- Wheel body for a skid-steered toy car; 200,000 a year.
- Datum: the wheel's middle plane on its axis; outward is positive.
- Tyre: soft and hollow, 22 mm wide. Its two beads have 26.4 mm bores and outer faces 17.2 mm apart. Outside them the tyre's sidewalls leave an opening of 31.2 mm. It must not creep or come off when the car turns on the spot.
- Axle: a cross, 4.75 mm over arms 1.85 mm thick, from the inside to +4 mm. A spacer on it ends at −6.8 mm.
- Children also plug parts onto the wheel's face, with 4.8 mm pins 8 mm from the axis.
- Torque up to 0.11 N m; up to 21 N upward on the tyre.
- The wheel is pushed on and pulled off by hand, and should run true.

The tyre settles the outside. A seat of 27.2 mm stretches its beads by 3%, and flanges of 30.4 mm, 17.2 mm apart, hold them from both sides. Over the flanges the rim is 20 mm wide and stays inside the tyre.

A wheel wobbles if its hub is short, so the hub runs from −6.7 mm, at the spacer, to +3.6. The cross hole has no draft and guides the axle over about 10 mm, all but the chamfer at its mouth. At 0.11 N m each of the four arms presses with about 18 N, or 1.4 MPa on its whole flank. The arms have 0.05 mm of play, so their outer edges bear first; even on a tenth of the flank that is 14 MPa, about a third of what ABS stands.

A hole that grips over its whole length is too tight for the hand: a closed hub, 0.05 mm tight, presses with about 7 MPa on the ends of the arms alone (72 mm²), and at a friction of 0.2 that takes 100 N, about twice what a child can pull. Flanks 0.05 mm tight too add to this. So the hole's arms are 1.9 mm wide over the whole length, and the hole is 4.8 mm over its arms everywhere but in the outermost 2 mm, where it is 4.7 mm. There only the arms' ends grip, on 15 mm², which leaves about 20 N, or rather less, as the groove in the hub's face lets the last millimetre give. The play at the hub's inner end lets the rim's edge wobble by about 0.05 mm to each side at most, so the wheel still runs true.

Nine thin spokes in three fans and three pin-hole barrels, 8 mm from the axis, join hub and ring in a web 5 mm thick. This stays light and avoids thick plastic that would sink.

ABS is stiff enough and takes the press fit. In the injection mould two slides form the tyre's channel. A stepped core pin makes the cross hole and is drawn toward the inside, where the hole is wider, while the mould is still shut, so that the part cannot bend.

CAD program (CadQuery, mm):

```python
"""Rim."""

from math import radians, tan
import cadquery as cq

PITCH = 8
BEAM_W = 7.4
HOLE_D = 4.9
RECESS_D = 6.2  # counterbore for a pin's collar or lip
RECESS_H = 0.8
CROSS_D = 4.7  # cross hole over its arms, where it grips
CROSS_ARM = 1.9  # 0.05 clear of the axle's arms
CROSS_FREE_D = 4.8  # over its arms, where it only guides
CROSS_GRIP_L = 2  # at the hub's outer end: a longer grip is too tight for the hand
END_PLAY = 0.1  # overrun of the bodies that cut the pin holes and the chamfer
DRAFT = 1
RIM_D = 30.4
RIM_W = 20
RIM_BORE = 24.8
RIM_SEAT_D = 27.2
RIM_FLANGE = 1.4
RIM_RING_D = 22
RIM_WEB_T = 5
RIM_HUB = (-6.7, 3.6)  # the hub's ends, from the rim's middle
RIM_HUB_D = 9.6
RIM_HUB_GROOVE = (6.4, 8, 1)
SPOKE_W = 1
SPOKE_FAN = 22
EASE = 0.3  # chamfer at the cross hole's mouth


def pin_hole(length):
    """The room of a pin hole along z: narrowest in its middle, counterbored at both ends."""
    end, step, lean = length / 2 + END_PLAY, length / 2 - RECESS_H, tan(radians(DRAFT))
    half = [(0, end), (RECESS_D / 2, end), (RECESS_D / 2 - (end - step) * lean, step), (HOLE_D / 2 + step * lean, step)]
    points = [(r, -z) for r, z in half] + [(HOLE_D / 2, 0)] + half[::-1]
    return cq.Workplane("XZ").polyline(points).close().revolve(360, (0, 0, 0), (0, 1, 0))


def cross_hole(start, end, span=CROSS_D, arm=CROSS_ARM):
    """The room of a cross hole along z."""
    plane = cq.Workplane("XY", origin=(0, 0, start))
    length = end - start
    return (
        plane.rect(span + 1, arm).extrude(length)
        .union(plane.rect(arm, span + 1).extrude(length))
        .intersect(plane.circle(span / 2).extrude(length))
    )


def drafted(diameter, end):
    """A round boss from the rim's middle, narrowing towards its end."""
    height = abs(end)
    return cq.Solid.makeCone(
        diameter / 2,
        diameter / 2 - height * tan(radians(DRAFT)),
        height,
        cq.Vector(0, 0, 0),
        cq.Vector(0, 0, end / height),
    )


face, seat = RIM_W / 2, RIM_W / 2 - RIM_FLANGE
bore = RIM_BORE / 2 - face * tan(radians(DRAFT))
half = [(RIM_SEAT_D / 2, seat), (RIM_D / 2, seat), (RIM_D / 2, face), (RIM_BORE / 2, face), (bore, RIM_WEB_T / 2 + RIM_FLANGE), (RIM_RING_D / 2, RIM_WEB_T / 2)]
inner, outer, depth = RIM_HUB_GROOVE

ring = (
    cq.Workplane("XZ")
    .polyline(half + [(r, -z) for r, z in reversed(half)])
    .close()
    .revolve(360, (0, 0, 0), (0, 1, 0))
)

web = (
    cq.Workplane("XY")
    .polarArray(PITCH, 60, 360, 3)
    .circle(BEAM_W / 2)
    .extrude(RIM_WEB_T / 2, both=True)
    .union(drafted(RIM_HUB_D, RIM_HUB[1]))
    .union(drafted(RIM_HUB_D, -RIM_WEB_T / 2))
    .union(drafted(BEAM_W, RIM_HUB[0]))
)
for fan in (-SPOKE_FAN, 0, SPOKE_FAN):
    web = web.union(
        cq.Workplane("XY")
        .polarArray(RIM_RING_D / 4 + SPOKE_W, fan, 360, 3)
        .rect(RIM_RING_D / 2, SPOKE_W)
        .extrude(RIM_WEB_T / 2, both=True)
    )

groove = (
    cq.Workplane("XY", origin=(0, 0, RIM_HUB[1]))
    .circle(outer / 2)
    .circle(inner / 2)
    .extrude(-depth)
)

room = pin_hole(RIM_WEB_T).val()
pin_holes = cq.Workplane("XY").polarArray(PITCH, 60, 360, 3).eachpoint(lambda loc: room.moved(loc))

# The chamfer at the cross hole's mouth
lead_in = cq.Solid.makeCone(
    CROSS_FREE_D / 2 + EASE,
    CROSS_FREE_D / 2 - END_PLAY,
    EASE + END_PLAY,
    cq.Vector(0, 0, RIM_HUB[0]),
    cq.Vector(0, 0, 1),
)

result = (
    ring.union(web)
    .cut(groove)
    .cut(pin_holes)
    .cut(cross_hole(-face, face))  # without draft: it guides the axle over the hub's whole length
    .cut(cross_hole(-face, RIM_HUB[1] - CROSS_GRIP_L, CROSS_FREE_D))
    .cut(lead_in)
)
```
